A drone's rear arm turns 172 degrees together with this hollow axle, 200,000 a year, used outdoors, and the arm's wires, in a 2.95 mm sleeve, pass through it. From the frame's seat, outward positive: a fixed flange reaches to 1.3 mm with a 5.66 mm bore, and its stop, 128 degrees wide between radii of 3.3 and 4.5 mm, to 2.75 mm, its middle 86 degrees round from the arm's screw holes at either end of the turn; the arm's socket, 8.7 mm across with flats 6.5 mm apart, ends at 11 mm and has screw holes at 5.2 and 9 mm on one round side. Inward, a cam with two opposite keys, 1.54 mm wide and reaching to 2.36 mm from the axis, must slide along the axle, its keys between -3.4 and -6.7 mm, without turning on it, pushed by a 48 N spring of 6 mm inside diameter that rests on a ring at -13.2 mm, 2 mm thick, with a 4.5 mm bore and a 0.4 mm countersink; full thrust puts 0.23 N m on the stop, to which the cam's ramps, rising 1 mm in 28 degrees against the flange, add 0.1 N m, and bends the axle with 0.14 N m.

Flats, a stop lug, keyways and a bore on one small axle would take many cuts, so I mould it from metal powder. The inner end must be flared over the ring after assembly, which asks for a ductile steel: 304.

The head is 8.6 mm across with flats 6.4 mm apart and fills the arm's socket. Two M1.6 threads on its round side, at 5.2 and 9 mm, hold the arm. Behind it, opposite the threads, a lug 60 degrees wide reaches a radius of 4.5 mm. With the 128 degree stop it leaves exactly 172 degrees, and meets it with (0.23 + 0.1) N m / 3.9 mm, about 85 N.

The journal is 5.6 mm across with a 3 mm bore for the sleeve. At the flange it bends with 136 N mm over 15.8 mm³, or 9 MPa. Two keyways 1.6 mm wide and 0.5 mm deep drive the cam. A 4.4 mm tail takes the ring against a shoulder, and its flared end fills the countersink.

The model, in CadQuery:

```python
"""Pivot stub, drawn as assembled. It is moulded as stub_blank, with a straight tail, which is then flared into the ring's countersink."""

import cadquery as cq

SIDES = (1, -1)  # left, right
PIVOT_FLANGE = 1.3
STUB_D, STUB_BORE, STUB_HEAD, STUB_HEAD_FLATS, STUB_END = 5.6, 3, 8.6, 6.4, 4.5
STUB_NECK_D, STOP_R, STOP_LUG, FLARE = 6.4, 4.5, 60, 0.4
KEY = 1.6
KEY_FLOOR = 2.3
STUB_SCREWS, STUB_LENGTHS = (5.2, 9), (11, 2.9, -3.1, -13.2, -15.2)  # tip, neck, keyways (cut 0.1 further out), ring, end

STUB_TIP, STUB_NECK, PIVOT_ROOT, STUB_COLLAR, STUB_TAIL = STUB_LENGTHS


def post(d, start, end):
    """A round post along z."""
    return cq.Workplane("XY", origin=(0, 0, start)).circle(d / 2).extrude(end - start)


def keys(width, floor, start, end):
    outside = STUB_D / 2 + 0.3
    return (
        cq.Workplane("XY", origin=(0, 0, start))
        .pushPoints([(0, side * (floor + outside) / 2) for side in SIDES])
        .rect(width, outside - floor)
        .extrude(end - start)
    )


def stub_blank():
    head = post(STUB_HEAD, STUB_NECK, STUB_TIP).intersect(
        cq.Workplane("XY", origin=(0, 0, STUB_NECK))
        .rect(2 * STUB_HEAD, STUB_HEAD_FLATS)
        .extrude(STUB_TIP - STUB_NECK)
    )
    stop = (
        cq.Workplane("XZ")
        .moveTo(STUB_D / 2, PIVOT_FLANGE + 0.15)
        .lineTo(STOP_R, PIVOT_FLANGE + 0.15)
        .lineTo(STOP_R, STUB_NECK)
        .lineTo(STUB_D / 2, STUB_NECK)
        .close()
        .revolve(STOP_LUG, (0, 0, 0), (0, 1, 0))
        .rotate((0, 0, 0), (0, 0, 1), 180 - STOP_LUG / 2)
    )
    screws = (
        cq.Workplane("YZ")
        .pushPoints([(0, z) for z in STUB_SCREWS])
        .circle(1.6 / 2)
        .extrude(6)
    )
    return (
        head
        .union(post(STUB_NECK_D - 0.1, PIVOT_FLANGE, STUB_NECK))
        .union(stop)  # meets the flange's stop
        .union(post(STUB_D, STUB_COLLAR, PIVOT_FLANGE))
        .cut(keys(KEY, KEY_FLOOR, STUB_COLLAR, PIVOT_ROOT + 0.1))
        .union(post(STUB_END - 0.1, STUB_TAIL, STUB_COLLAR))
        .faces(">Z")
        .workplane(origin=(0, 0, 0))
        .cskHole(STUB_BORE, STUB_BORE + 2 * 0.5, 90)
        .cut(screws)  # M1.6
    )


def countersink(d, size):
    return cq.Workplane(obj=cq.Solid.makeCone(d / 2 + size, d / 2, size, cq.Vector(0, 0, STUB_TAIL)))


blank = stub_blank()
flare = countersink(STUB_END - 0.1, FLARE + 0.05).cut(post(STUB_BORE, STUB_TAIL, 0))

result = blank.union(flare).cut(countersink(STUB_BORE, FLARE + 0.13))
```
